A pool robot hangs from its handle on two of these pins. Take the inner face of the handle's leg as zero. Outward lies a socket 23.7 mm deep and 11.9 mm across, with a flat that leaves 10.7 mm; a 5 mm thread-forming screw enters from its far end. Inward the pin turns in a slot 15 mm high at its inner end and 15.4 mm at its mouth, goes through a sprung catch that ends 22 mm in, and must stop before a wall at 32 mm. It is put in from inside the robot, before the catch. When the robot is lifted full of water each pin carries 100 N, about 16 mm in from the leg. It is used in chlorinated water, and 40,000 are made a year.

100 N at 16 mm bends the pin with 1.6 N m where it leaves the leg. The seat there is 11.8 mm across with a flat, and cored to 5.6 mm. Counted only as a 10.6 mm round it sees about 15 MPa, which glass-filled nylon carries without a steel insert, and it can't rust.

The running part is 31.3 mm long. At the shoulder it is 14.6 mm across, which passes the slot's inner end with 0.4 mm to spare. From there it draws in to 14.1 mm, which leaves about 1 mm in the slot once the pin is home. Its last 9 mm taper more steeply, so the catch finds its way over the tip. The shoulder rests on the leg's face.

The flat keeps the pin from turning when the screw cuts its thread. I split the mould along the axis, so the seat needs no draft and fits its socket over the full length. Core pins from both ends keep the walls between about 1.9 mm, under the flat, and 4.5 mm, at the shoulder.

The model, in build123d:

```python
"""Pivot pin."""

import math
from functools import cache
from build123d import *

SEAM_X = 198
PIN_D = 14.6
PIN_END = 143
COLLAR_X = 174.3
SPIGOT_D, SPIGOT_FLAT = 11.8, 10.6  # the pin's seat in the leg
FRONT = Plane.XZ
PLAN = Plane.XY
CUT = Mode.SUBTRACT


def sketch(corners, plane=PLAN, at=0.0):
    """A face through corners (u, v) or (u, v, radius), on the plane moved by at."""
    points, ends, edges = [Vector(c[0], c[1]) for c in corners], [], []
    for k, (corner, point) in enumerate(zip(corners, points)):
        radius = corner[2] if len(corner) > 2 else 0
        back, on = (points[k - 1] - point).normalized(), (points[(k + 1) % len(points)] - point).normalized()
        half = math.acos(max(-1, min(1, back.dot(on)))) / 2
        if radius:
            run = radius / math.tan(half)
            ends.append((point + back * run, point + (back + on).normalized() * radius * (1 / math.sin(half) - 1), point + on * run))
        else:
            ends.append((point,))
    for here, there in zip(ends, ends[1:] + ends[:1]):
        if len(here) == 3:
            edges.append(Edge.make_three_point_arc(*here))
        if (there[0] - here[-1]).length > 1e-4:
            edges.append(Edge.make_line(here[-1], there[0]))
    return Face(Wire(edges)).moved(plane.offset(at).location)


@cache
def make_pivot_pin():
    """Its flat keeps it from turning with its screw; its tip, against the wall 32 mm in, keeps the handle from sliding sideways.

    x runs outward along the pin; the leg's inner face, the brief's zero, is at x = COLLAR_X."""
    with BuildPart() as pin:
        r, seat = PIN_D / 2, SPIGOT_D / 2
        revolve(sketch([(PIN_END, 3.4), (PIN_END, r - 1.9), (PIN_END + 9, r - 0.24), (COLLAR_X, r), (COLLAR_X, seat), (SEAM_X - 1.1, seat), (SEAM_X - 0.1, seat - 0.8),
                        (SEAM_X - 0.1, 2.08), (COLLAR_X + 8, 1.91), (COLLAR_X + 8, 2.7), (COLLAR_X - 3, 2.85), (COLLAR_X - 4, 3.1)]), Axis.X)
        flat = SPIGOT_FLAT - seat
        extrude(sketch([(COLLAR_X, flat), (SEAM_X - 1.1, flat), (SEAM_X, flat - 0.9), (SEAM_X, r), (COLLAR_X, r)], FRONT), r, both=True, mode=CUT)
    return pin.part


result = make_pivot_pin()
```
